This cup carries a robotic mower's cutter motor and slides with it, keeping wet grass below and electronics dry above; heights are above the lawn at the 40 mm cut, from which it moves 10 mm down and 30 mm up. The motor is 68 mm across, weighs 0.42 kg, stands at height 77 on six M4 holes on a 46 mm circle, three of them for a blade shield bolted from below against height 74, whose dome is 68 mm across where it rises from a plate at height 58, and its 10 mm shaft runs down through a 22 x 7 mm lip seal. Fixed guides of 78.6 mm bore at heights 88 to 100 and 78.5 mm at 161 to 164 hold the cup with up to 210 N and 105 N, a rubber lip wipes it between them, a notch 4.5 mm wide to the rear stops it turning under 0.38 N m, and a height cam supports it at 162, 48 to 52 mm ahead of the axis and 2 mm to the right, through a slot in the upper guide that is 7 mm wide and open above from height 150; 60,000 a year.

Everything slides on the outside, so it must be a true cylinder of 78 mm, without draft. I mould it in PP-GF30 between two halves that open sideways, with a core from each end for the inside. The follower arm and the key point the way the halves open and need no further slides.

The rim stands at 175. At the lowest cut it is at 165, still through the upper guide. The full diameter starts at 61.5, which becomes 91.5 at the top of the travel, still inside the lower guide.

The bore tapers from 73 mm to 71 mm at the floor and leaves the motor 1.5 mm all round. The floor is 3 mm thick. Each of its six screw holes has a recess for an O-ring under the motor, and a boss below holds the lip seal. The follower is 12 mm deep and reaches 54 mm from the axis, past the cam's track. The key is 56.5 mm long, so it stays in its notch over the whole travel.

CAD program (CadQuery, mm):

```python
"""Motor cup."""

import math
import cadquery as cq

WALL = 3
RIB_DRAFT = 0.6
SPINDLE = (100, 58)
KNOB_AT = (27, 60)
BLADE_Z = 40  # the blades' height above the lawn at the 40 mm cut
CORD_GAP = 1.2
CORD_GROOVE = 2
SEAL_OD = 22
SEAL_W = 7
SHIELD_Z = BLADE_Z + 15
CUP_D, CUP_FLOOR_Z, CUP_TOP_Z, FOLLOWER_Z, FOLLOWER_W = 78, BLADE_Z + 34, BLADE_Z + 128, BLADE_Z + 122, 4.4
CUTTER_MOTOR_PCD = 46
CAM_R = 25


def taper(height, draft):
    return abs(height) * math.tan(math.radians(draft))


KEY_W_CUP, KEY_LENGTH, CUP_FOOT_Z, CUP_RIM_Z = 4, 56.5, SHIELD_Z + WALL + 0.5, CUP_TOP_Z + 7

r = CUP_D / 2
floor, seal = CUP_FLOOR_Z + WALL, CUP_FLOOR_Z - SEAL_W

# The wall, the floor and the seal's collar
cup = (
    cq.Workplane("XZ")
    .polyline([
        (r - 2.6, CUP_FOOT_Z),
        (r - 1, CUP_FOOT_Z),
        (r, CUP_FOOT_Z + 3),
        (r, CUP_RIM_Z),
        (r - 2.5, CUP_RIM_Z),
        (r - 2.5 - taper(CUP_RIM_Z - floor, RIB_DRAFT), floor),
        (6, floor),
        (6, CUP_FLOOR_Z),
        (SEAL_OD / 2 - 0.03, CUP_FLOOR_Z),
        (SEAL_OD / 2 - 0.03, seal),
        (SEAL_OD / 2 + 3, seal),
        (SEAL_OD / 2 + 3.1, CUP_FLOOR_Z),
        (r - 3, CUP_FLOOR_Z),
    ])
    .close()
    .revolve(360, (0, 0), (0, 1))
)

# The follower on -X, widening toward the cup
tip = KNOB_AT[0] + CAM_R - 6 - SPINDLE[0]
follower_length = 1 - r - tip
follower_height = CUP_TOP_Z + 6 - FOLLOWER_Z
spread = taper(follower_length, RIB_DRAFT)
follower_tip = cq.Sketch().rect(FOLLOWER_W, follower_height).vertices().fillet(FOLLOWER_W / 2 - 0.2)
follower_root = (
    cq.Sketch()
    .rect(FOLLOWER_W + 2 * spread, follower_height + 2 * spread)
    .vertices()
    .fillet(FOLLOWER_W / 2 - 0.2 + spread)
)
follower = (
    cq.Workplane("YZ", origin=(tip, KNOB_AT[1] - SPINDLE[1], FOLLOWER_Z + follower_height / 2))
    .placeSketch(follower_tip, follower_root.moved(cq.Location(cq.Vector(0, 0, follower_length))))
    .loft(ruled=True)
)

# The key on +X
key = (
    cq.Workplane("YZ", origin=(r - 1, 0, CUP_RIM_Z - 1 - KEY_LENGTH / 2))
    .rect(KEY_W_CUP, KEY_LENGTH)
    .extrude(3.8)
    .edges("|X")
    .fillet(0.6)
)

cup = cup.union(follower).union(key)

# The motor's own screws, and the shield's
result = (
    cup.copyWorkplane(cq.Workplane("XY", origin=(0, 0, floor)))
    .polarArray(CUTTER_MOTOR_PCD / 2, 0, 360, 6)
    .cboreHole(4.5, 4 + 2 * CORD_GROOVE, CORD_GAP, depth=WALL + 1)
)
```
